- Ten are needed a year, all for one small tracked robot of 2.3 kg.
- Job: hold a wheel's bearings at a set distance from a printed plastic wall, and keep the axle bolt tight for years although the plastic creeps.
- Datum: the wall's outer face, z 0, outward positive.
- Axle: M4 bolt through the middle.
- Outer end: the inner ring of a 4 x 13 x 5 ball bearing at z 8. The ring is 6.9 across, and nothing may touch the outer ring.
- Inner end: a steel nut, or a metal slide, at z -7.
- Wall: 7 thick, with a Ø6.0 hole, opened to Ø8.4 for the first 1.5 from outside. At the two wheels on slides it is 6.85 thick, and hole and recess are slots of the same widths, 6 longer, so that the wheel can be shifted to tension the track.
- Load: up to 11.3 N across the axle at z 16.75.
- Indoors, in view between wheel and hull.

If the bolt squeezed the wall, the plastic would creep and the wheel would work loose. So the sleeve runs right through, 15 mm from nut to bearing, and the bolt clamps metal only.

Its body is 5.8 mm across, which leaves 0.2 mm in the hole and stays inside the bearing's 6.9 mm inner ring. The 4.1 mm bore clears the bolt. That leaves 13 mm² of metal to take the clamping force.

A collar, 8 mm across and 1.5 mm thick, sits in the recess flush with the wall. It stops the sleeve from being pushed inward, and the nut stops it from coming out.

I turn it from 8 mm brass bar, which cuts cleanly at this size, and face both ends to length because both are seats. Nickel plating keeps the visible part bright.

The part in CadQuery (millimetres):

```python
"""Axle sleeve."""

import cadquery as cq

WHEEL_GAP = 8
SPACER_D, SPACER_BORE = 5.8, 4.1  # outside and bore of the sleeve over the M4 bolt
COLLAR_D, COLLAR_T = 8, 1.5  # each sleeve has a collar and runs on through the wall to its nut, so the bolt clamps metal only
AXLE_BOSS = 7

sleeve = (
    cq.Workplane("XY", origin=(0, 0, -AXLE_BOSS))
    .circle(SPACER_D / 2)
    .extrude(AXLE_BOSS + WHEEL_GAP)
    .union(cq.Workplane("XY").circle(COLLAR_D / 2).extrude(-COLLAR_T))
    .cut(
        cq.Workplane("XY", origin=(0, 0, -AXLE_BOSS))
        .circle(SPACER_BORE / 2)
        .extrude(AXLE_BOSS + WHEEL_GAP)
    )
)

result = sleeve
```
